This plate hangs the lower end of a travelling press column on its rail and links it to the drive. 12 a year.

Seen from behind, heights start at the rail's centre line, lengths at the column's left side. All mating faces lie in one plane behind the plate.

- Two carriages, 97 long and 90 high, at -90 and 250. Each has six M10 threads, 13 deep, 52 apart lengthways, at heights -36, 0 and 36.
- The drive arm's end: five M8 threads, 23 apart about length 30, at height 180.5.
- The column's pad, 160 wide, from height 210 to 335: M12 threads at 22, 80 and 138, at heights 230 and 313; 10 mm dowels at 22 and 138, height 272.

The drive brings 7.9 kN along the rail. The workpiece takes it 322 mm behind the mating faces. The column must go back in the same place after removal.

One flat plate can join all three neighbours, because their faces share a plane. It is laser-cut S235, faced on the back so that bolting up doesn't twist the carriages.

The twist sets the thickness. Just below the column's pad the plate is 295 mm wide, and at 19 mm thick a twist of 7.9 x 0.331 = 2.6 kN m gives 3T/(bt²) = 73 MPa of shear. Bevelling the right shoulder at 45 degrees keeps that width. The wings run from -152 to 312, about 13 mm past each carriage.

The M10 holes are counterbored 11 deep. That leaves 8 mm under the head, so a 20 mm screw enters 12 mm of the carriage's 13 mm thread. The M8 holes are counterbored 9 deep. The column's bolts pass through 13.5 mm holes, and two reamed 10 mm bores fix its position, so it returns to the same place.

CAD program (build123d, mm):

```python
"""End plate. x is the length from the column's left side; z starts 55 below the rail's centre line; the mating faces lie at y = 254, and +Y points to the front."""

from build123d import *

DEPTH = 200
RAIL_Z = 55
PAD_T = 10
BED_T = 2
X_BLOCK_XS = (-90, 250)
SCREW_Z = 188
NUT_X, NUT_BLOCK = 30, (70, 90, 70)
ARM_T = 25
ARM_Z = SCREW_Z + NUT_BLOCK[2] / 2
ARM_END_SCREWS = [(NUT_X + k * 23, ARM_Z + ARM_T / 2) for k in range(-2, 3)]
COLUMN_W = 160
COLUMN_Z = 265
COLUMN_PAD_L = 125
END_T = 19
END_WING = 152
END_Z = 248
COLUMN_BOLTS = [(COLUMN_W / 2 + i * 58, z) for i in (-1, 0, 1) for z in (285, 368)]
COLUMN_DOWELS = [(COLUMN_W / 2 + i * 58, 327) for i in (-1, 1)]
DOWEL_D = 10
BLOCK_30 = (42, 6, 90, 58, 16, 97.4, 70, 52, 72, 3, 10, 13)
CLEAR = {4: 4.5, 5: 5.5, 6: 6.6, 8: 9, 10: 11, 12: 13.5}
COUNTERBORE = {5: (10, 6), 6: (11, 7), 8: (15, 9), 10: (18, 11)}
LEAD_IN = 0.5
RAIL_SEAT = DEPTH + PAD_T + BED_T
END_Y = RAIL_SEAT + BLOCK_30[0]
DOWN = (Align.CENTER, Align.CENTER, Align.MAX)
WAY = {sign + name: Vector(*(float(sign + "1") * (name == other) for other in "XYZ")) for sign in "+-" for name in "XYZ"}


def on(face, level, points=((0, 0),), across=None):
    """Places on the face that looks along +X, -Y, ...; points give the other two coordinates in their order, and z looks out of the face."""
    k = "XYZ".index(face[1])
    return [Plane((*p[:k], level, *p[k:]), x_dir=WAY[across or ("+Y" if k == 0 else "+X")], z_dir=WAY[face]).location for p in points]


def sketch_plane(axis, level):
    """A plane across the axis whose sketch coordinates are the other two in their order."""
    return {"X": Plane.YZ.offset(level), "Y": Plane.XZ.offset(-level), "Z": Plane.XY.offset(level)}[axis]


def plate(axis, span, outline, radius=0, mode=Mode.ADD):
    """An outline with rounded corners, extruded over span along the axis."""
    with BuildSketch(sketch_plane(axis, span[0]), mode=Mode.PRIVATE) as shape:
        with BuildLine():
            Polyline(*outline, close=True)
        make_face()
        if radius:
            fillet(shape.vertices(), radius)
    extrude(shape.sketch, span[1] - span[0], dir=WAY["+" + axis], mode=mode)


def turned(profile, place=Location(), mode=Mode.ADD):
    """Revolves (diameter, z) points about the z axis of place."""
    with BuildSketch(Plane(place * Plane.XZ.location), mode=Mode.PRIVATE) as shape:
        with BuildLine():
            Polyline(*dict.fromkeys((d / 2, z) for d, z in profile), close=True)
        make_face()
    revolve(shape.sketch, Axis(place), mode=mode)


def drill(places, d, depth):
    with Locations(*places):
        Cylinder(d / 2, depth, align=DOWN, mode=Mode.SUBTRACT)


def bore(places, d, depth, both=True):
    """A fitting bore with a lead-in at both mouths, or at the near one."""
    far = [(d, LEAD_IN - depth), (d + 2 * LEAD_IN, -depth)] if both else [(d, -depth)]
    for place in places:
        turned([(0, 0), (d + 2 * LEAD_IN, 0), (d, -LEAD_IN), *far, (0, -depth)], place, Mode.SUBTRACT)


def counterbore(places, screw, depth, sink=None):
    drill(places, CLEAR[screw], depth)
    drill(places, COUNTERBORE[screw][0], sink or COUNTERBORE[screw][1])


def block_holes(size):
    """A carriage's holes: along the rail, across it."""
    along, across, rows = size[7:10]
    return [(i * along / 2, across * (j / (rows - 1) - 0.5)) for i in (-1, 1) for j in range(rows)]


X_BLOCK_SCREWS = [(x + a, RAIL_Z + b) for x in X_BLOCK_XS for a, b in block_holes(BLOCK_30)]

top, right = COLUMN_Z + COLUMN_PAD_L, COLUMN_W + END_WING
with BuildPart() as end:
    plate("Y", (END_Y, END_Y + END_T), [(-END_WING, 0), (right, 0), (right, END_Z), (right - top + END_Z, top), (0, top), (0, END_Z + 5), (-END_WING, END_Z + 5)], 10)
    counterbore(on("+Y", END_Y + END_T, X_BLOCK_SCREWS), 10, END_T)
    counterbore(on("+Y", END_Y + END_T, ARM_END_SCREWS), 8, END_T)
    drill(on("+Y", END_Y + END_T, COLUMN_BOLTS), CLEAR[12], END_T)
    bore(on("+Y", END_Y + END_T, COLUMN_DOWELS), DOWEL_D, END_T)

result = end.part
```
